- This is the front half of a split ring that joins a prosthetic upper arm to its elbow and lets the joint be turned by hand against friction.
- Datum: the turning axis, and the plane where two flanges meet. Each flange is 54 mm across and 2.5 mm thick, on a 50 mm neck.
- A cork strip, 1 mm thick and 5 mm high, is bonded inside the part and squeezed by 0.2 mm against the flanges' rims.
- The rear half faces it across a 0.8 mm gap. Two M3 screws come from there, 31.3 mm either side of the axis, and reach 6 mm past the middle. Each pulls with 120 N.
- Covers above and below leave 8 mm of height. The outside is flush with them at 70 mm.
- Worst load: 40 N m of bending across the joint in a fall.
- Visible, touched daily, sweat. 50 a year.

A fall tries to prise the two flanges apart, so the ring needs a lip above and below them, not just a band. It is turned whole from 6061, then milled down to its half and tapped.

The height is 7.8 mm, 0.1 clear of each cover. The groove is 5.1 mm high, which leaves lips 1.35 mm thick. Their 50.6 mm bore clears the neck and covers 1.7 mm of each flange. At 40 N m the lip's edge carries 40,000/(π × 26.15²) = 18.6 N/mm, about 1.65 mm from its root. That bends it with about 100 MPa, of some 275.

The groove's diameter is 55.6 mm: the flange plus the squeezed cork on both sides.

The M3 threads are 6.5 mm deep, so the screws don't bottom before the cork is tight. At the parting face about 2 mm of metal remains on either side of them. Lacquer finishes the visible ring.

The model, in build123d:

```python
"""Front ring."""

from build123d import *

PITCH = {2: 0.4, 2.5: 0.45, 3: 0.5, 4: 0.7, 5: 0.8, 6: 1, 12: 1}  # M12 is the fine thread of panel switches
RUN = 0.05
LEAD_IN = 0.3
TOP_D = 70
FLANGE_D = 54
FLANGE_T = 2.5
RING_H = 7.8
RING_LIP_D = 50.6
RING_GAP = 0.8
RING_SCREW_Y = 31.3
LINING_T = 1
LINING_SQUEEZE = 0.2
CUT = Mode.SUBTRACT
X = Vector(1, 0, 0)


def profile(*points):
    """The half section of a round piece about Z, from (radius, z) corners; a third number is a corner's chamfer."""
    corners = []
    for before, here, after in zip(points[-1:] + points[:-1], points, points[1:] + points[:1]):
        at = Vector(*here[:2])
        corners += [at + (Vector(*p[:2]) - at).normalized() * here[2] for p in (before, after)] if len(here) > 2 else [at]
    return Plane.XZ * Face(Wire.make_polygon(corners))


def rod(d, start, way, length):
    """A cylinder of diameter d from a point along a direction."""
    return Solid.make_cylinder(d / 2, length, Plane(start, z_dir=way))


def drilled(d, depth):
    """How deep the core hole of a blind thread goes."""
    return depth + 3 * PITCH[d]


def tapped(d, start, way, depth):
    """A blind tapped hole with its core hole."""
    return rod(d, start, way, depth).fuse(rod(d - PITCH[d], start, way, drilled(d, depth)))


RING_GROOVE_D, RING_THREAD = FLANGE_D + 2 * (LINING_T - LINING_SQUEEZE), 6.5
RING = ((RING_LIP_D / 2, -RING_H / 2), (TOP_D / 2, -RING_H / 2, LEAD_IN), (TOP_D / 2, RING_H / 2, LEAD_IN), (RING_LIP_D / 2, RING_H / 2),
        (RING_LIP_D / 2, FLANGE_T + RUN), (RING_GROOVE_D / 2, FLANGE_T + RUN), (RING_GROOVE_D / 2, -FLANGE_T - RUN), (RING_LIP_D / 2, -FLANGE_T - RUN))

with BuildPart() as ring:
    revolve(profile(*RING), Axis.Z)
    split(bisect_by=Plane.YZ.offset(-RING_GAP / 2), keep=Keep.BOTTOM)
    with GridLocations(0, 2 * RING_SCREW_Y, 1, 2):
        add(tapped(3, (-RING_GAP / 2, 0, 0), -X, RING_THREAD), mode=CUT)

result = ring.part
```
